Each product needs two of these battery contacts, so 120,000 a year. One touches an AA cell's plus nub; the other carries a soldered coil spring, 4.8 mm outside in 0.45 mm wire, for a minus end. Current is 0.3 A running and 0.7 A with the motor stalled.

Measure in millimetres from the bay's floor (Y=0, up), the contact's centre line, and the bay's end wall (Z=0, toward the cell). The plastic slot is 12.2 wide at its top, Y=12.5, and 12.0 at the floor; it is 0.8 deep, narrowing to 0.6. The floor is 1.5 thick, with an opening 1.0×3.2 below the contact. The cell's axis is at Y=7.65 and its nub is 5.1 across. Lips beside the nub end at Z=1.9, and a reversed cell resting on them must not connect. A lead is soldered on below the floor. The contact must stay put when cells are pushed in and pulled out.

Nickel-plated brass conducts, solders and resists tarnish, and at 120,000 a year a die that pierces, dimples and blanks is the natural choice. The strip is 0.4 mm thick, so it drops into the slot's narrow end.

The plate is 11.6 mm wide and 12.4 mm high. A barb on each edge brings it to 12.12 mm where the slot is about 12.04 mm, which locates it. The real lock is the tab: 2.6 mm wide, it passes through the floor and is bent 45° underneath. A 1.1 mm hole in its end takes the lead.

A dimple 0.8 mm high stands on the cell's axis. Its top lies at Z = 1.2, so a nub reaches it but a flat end resting on the lips at 1.9 does not. The dimple's 3.8 mm foot also fits inside the spring's 3.9 mm bore and centres it for soldering, so one plate serves both places.

The model, in build123d:

```python
"""Terminal plate."""

from math import radians
from build123d import *

deck_z = 20.5
deck_t = 1.5
floor_z = deck_z + deck_t
cell_d = 14.3
cell_z = floor_z + 0.5 + cell_d / 2
contact_t = 0.4
contact_w = 11.6
contact_h = 12.4
contact_barb = 0.26
dimple_d, dimple_h = 2.2, 0.8
tab_w, tab_l, tab_hole_d, tab_splay = 2.6, 5.4, 1.1, 45
UP = (Align.CENTER, Align.CENTER, Align.MIN)


def contact_outline(width):
    """Corners of a contact plate that stands on y = 0, with a barb on each edge and a tab that passes through the deck."""
    side = [(tab_w / 2, -tab_l), (tab_w / 2, 0)]
    side += [(width / 2 - 0.5, 0), (width / 2, 0.5), (width / 2, 1.5), (width / 2 + contact_barb, 3), (width / 2 + contact_barb, 3.6), (width / 2, 3.9), (width / 2, contact_h - 0.8), (width / 2 - 0.8, contact_h)]
    return side + [(-x, y) for x, y in side[::-1]]


dimple_y, tab_hole_y, tab_bend_y = cell_z - floor_z, 1.4 - tab_l, -deck_t - 0.1
tab_bend = Axis((0, tab_bend_y, -contact_t), (1, 0, 0))
tab_allowance = radians(tab_splay) * 1.5 * contact_t


def contact_blank(width, dimple_xs, wired):
    with BuildPart() as plate:
        with BuildSketch():
            Polygon(*contact_outline(width), align=None)
            if wired:
                with Locations((0, tab_hole_y)):
                    Circle(tab_hole_d / 2, mode=Mode.SUBTRACT)
        extrude(amount=contact_t)
        for z, mode in ((contact_t, Mode.ADD), (0, Mode.SUBTRACT)):
            with Locations([(x, dimple_y, z) for x in dimple_xs]):
                Cone(dimple_d / 2 + dimple_h, dimple_d / 2, dimple_h, align=UP, mode=mode)
    return plate.part


def splayed(shape):
    """Where a part of the tab's end lies once the tab is bent."""
    return shape.moved(Pos(0, tab_allowance)).rotate(tab_bend, tab_splay)


blank = contact_blank(contact_w, [0], wired=True)

with BuildPart() as plate:
    add(blank)
    split(bisect_by=Plane.XZ.offset(-tab_bend_y), keep=Keep.BOTTOM)
    revolve(plate.faces().sort_by(Axis.Y)[0], axis=tab_bend, revolution_arc=tab_splay)
    add(splayed(blank.split(Plane.XZ.offset(tab_allowance - tab_bend_y))))

result = plate.part
```
